A robot arm turns on a fixed post above a box-shaped head. The roof of the head holds the post, and the block with the arm's end stops hangs under it.

Positions are from the middle of the roof, x to the right, y to the rear.
- Post at (-9, 0): a 22.96 mm spigot that passes down through the roof, and a 36 mm flange that lies on top, with four M3 threads, 6 deep, on a 15 mm radius at 45° to the axes.
- Stop block below, centred on x = -32: M4 threads at y = ±10, seats for 3 mm pins at y = ±22.
- Walls below, 98 long and 6 thick, on y = ±32: M2.5 threads at (±38, ±31.5), pin seats at (±45, ±32).
- The arm sweeps 0.5 mm above the roof.
- Loads: 17 N·m of tilt at the post; blows along x on the block, with 49 N at rest.
- Outline within 100 × 72. We need 300 a year.

With 0.5 mm under the arm, nothing may stand above the top face. The wall screws therefore sink into counterbores 2.7 mm deep, and the block's M4 screws are countersunk. The post's M3 screws come from below, through 3.4 mm holes.

The plate is milled 6061, 98 × 70 × 5, black anodised. A post screw 10 mm long passes through the 5 mm and keeps 5 mm in the flange. The wall screws' counterbores leave 2.3 mm under the heads.

The post is centred by a 23 mm hole, which gives its spigot 0.04 mm of play, with a short lead-in at the top. The flange, not the hole, carries the tilt.

Blows on the stop block must not shift it or the roof, so dowels take them rather than screws. All six dowels are kept by this plate, in through holes reamed to 2.98 mm. They can be pressed in on the bench, before the roof goes onto the lift.

CAD program (OpenSCAD, mm):

```openscad
// Roof plate.

$fn = 96;

eps = 0.01;

SIDES = [-1, 1];
// by screw size
CLEAR = [[2.5, 2.9], [3, 3.4], [4, 4.5], [5, 5.5]];
COUNTERBORE = [[2.5, 5], [3, 6], [4, 8], [5, 9.5]];
HEAD_SINK = [[2.5, 2.7], [3, 3.5], [4, 4.5], [5, 5.3]];
DOWEL_PRESS = 2.98;  // the reamer for the piece that keeps the dowel
EDGE = 0.4;  // broken edges
PATH_X = -9;
BODY_D = 70;
HEAD_W = 98;
DECK_T = 5;
WALL_T = 6;
WALL_Y = (BODY_D - WALL_T) / 2;
WALL_SCREW = 2.5;
WALL_SCREW_X = 38;
WALL_SCREW_Y = 31.5;  // their counterbores keep 1 to the plates' edges
WALL_DOWEL_X = 45;
WALL_SCREWS = [for (sx = SIDES, sy = SIDES) [sx * WALL_SCREW_X, sy * WALL_SCREW_Y]];
WALL_DOWELS = [for (sx = SIDES, sy = SIDES) [sx * WALL_DOWEL_X, sy * WALL_Y]];
STOP_X = -23;
STOP_Y = 22;
STOP_BOLT_Y = 10;
POST_D = 23;
POST_SCREW_R = 15;
BOLT_ANGLES = [45, 135, 225, 315];

function polar(radius, angle) = [radius * cos(angle), radius * sin(angle)];

POST_SCREWS = [for (angle = BOLT_ANGLES) [PATH_X, 0] + polar(POST_SCREW_R, angle)];
STOP_BOLTS = [for (s = SIDES) [PATH_X + STOP_X, s * STOP_BOLT_Y]];
STOP_DOWELS = [for (s = SIDES) [PATH_X + STOP_X, s * STOP_Y]];

// Round through holes of [diameter, depth] corners, going down from the deck's top at each point.
module sink(points, steps) {
    last = steps[len(steps) - 1];
    profile = concat(
        [[0, eps], [steps[0][0] / 2, eps]],
        [for (s = steps) [s[0] / 2, -s[1]]],
        [[last[0] / 2, -last[1] - eps], [0, -last[1] - eps]]
    );
    for (p = points)
        translate([p[0], p[1], DECK_T])
            rotate_extrude()
                polygon(profile);
}

module bore(points, d, depth) {
    sink(points, [[d, 0], [d, depth]]);
}

// A bore with a lead-in, for a bearing, a bush or a spigot.
module socket(points, d, depth) {
    sink(points, [[d + 2 * EDGE, 0], [d, EDGE], [d, depth]]);
}

module counterbore(points, m, head, depth) {
    wide = lookup(m, COUNTERBORE);
    clear = lookup(m, CLEAR);
    sink(points, [[wide, 0], [wide, head], [clear, head], [clear, depth]]);
}

module countersink(points, m, depth) {
    clear = lookup(m, CLEAR);
    sink(points, [[2.24 * m, 0], [clear, (2.24 * m - clear) / 2], [clear, depth]]);
}

// Plate with its top and bottom edges broken.
module blank() {
    hull() {
        translate([-HEAD_W / 2, -BODY_D / 2, EDGE])
            cube([HEAD_W, BODY_D, DECK_T - 2 * EDGE]);
        translate([-HEAD_W / 2 + EDGE, -BODY_D / 2 + EDGE, 0])
            cube([HEAD_W - 2 * EDGE, BODY_D - 2 * EDGE, DECK_T]);
    }
}

module plate() {
    difference() {
        blank();
        counterbore(WALL_SCREWS, WALL_SCREW, lookup(WALL_SCREW, HEAD_SINK), DECK_T);
        socket([[PATH_X, 0]], POST_D, DECK_T);
        bore(concat(WALL_DOWELS, STOP_DOWELS), DOWEL_PRESS, DECK_T);
        bore(POST_SCREWS, lookup(3, CLEAR), DECK_T);
        countersink(STOP_BOLTS, 4, DECK_T);
    }
}

plate();
```
